Four folding arms on a small drone each need a spring that clicks and holds them open or folded; that makes 200,000 springs a year. Measured from the arm's pivot axis:

- The arm's ring has a radius of 6.2 mm and two V notches. Their floors are 0.9 mm wide at radius 5.4 (open) and 5.6 mm (folded), with flanks at 55° to the radius.
- At each stop the ring stands 3° short of the notch's centre, and the spring must still push it onto the stop.
- Two fixed seats back the spring 7.2 mm from the axis. They begin 10.5 mm either side of the centre and end in walls at 11.75 mm.
- Height available: 3.75 mm.
- The motor tries to turn the arm with up to 11 mN m.
- Folded by hand at every outing, outdoors, against plastic.

A strip lying across two seats, with a nose in the middle, needs no fastening: the ring keeps it in place. I stamp it from hard 301 stainless, which won't rust outdoors, with the bends across the grain. It is 23.2 mm long, 3.6 mm high and 0.35 mm thick.

Over the 21 mm span its stiffness is 48EI/L³, about 12.7 N/mm. The rounded nose stands 2.0 mm off the strip's middle and reaches to 5.0 mm from the axis. At the open stop the notch's flank holds it back 0.7 mm, which gives 9 N. The slope turns that into roughly 40 mN m at the arm, over three times the motor's 11.

Crossing the plain ring bends it 1.17 mm, with about 15 N and 1,060 MPa at the nose. That is about 10% over the 965 MPa minimum yield of full-hard 301, so the nose could take a set. The strip must be ordered with a yield of at least 1,200 MPa, and fold life must be tested. Thicker strip would raise that stress.

CAD program (CadQuery, mm):

```python
"""Detent spring. The origin is the middle of the strip, at its lower edge; the nose points along +x, and the arm's pivot axis stands at x = 7.05."""

import math
import cadquery as cq

LEAF = dict(t=0.35, high=3.6, half=11.6, nose=2.5, bend=1.4, at=7.05, seat=10.5)  # detent spring


def tan(degrees):
    return math.tan(math.radians(degrees))


t, half, nose, r = LEAF["t"] / 2, LEAF["half"], LEAF["nose"], LEAF["bend"]

# centres of the bends: the roots at (root_x, +-root_y), the tip at (tip_x, 0)
root_x, root_y = r + t, nose + (r + t) * tan(22.5)
tip_x = nose - (r + t) * math.sqrt(2)


def face(root, tip):
    """The ends of the three bends on one face of the strip, from -y to +y."""
    c = math.sqrt(0.5)
    lower = [(root_x - root, -root_y), (root_x - root * c, -root_y + root * c), (tip_x + tip * c, -tip * c)]
    return lower + [(x, -y) for x, y in lower[::-1]]


front, back = face(r, r + 2 * t), face(r + 2 * t, r)[::-1]

profile = cq.Workplane("XY").moveTo(t, -half)
for start, end in zip(front[::2], front[1::2]):
    profile = profile.lineTo(*start).tangentArcPoint(end, relative=False)
profile = profile.lineTo(t, half).lineTo(-t, half)
for start, end in zip(back[::2], back[1::2]):
    profile = profile.lineTo(*start).tangentArcPoint(end, relative=False)
spring = profile.lineTo(-t, -half).close().extrude(LEAF["high"])

result = spring
```
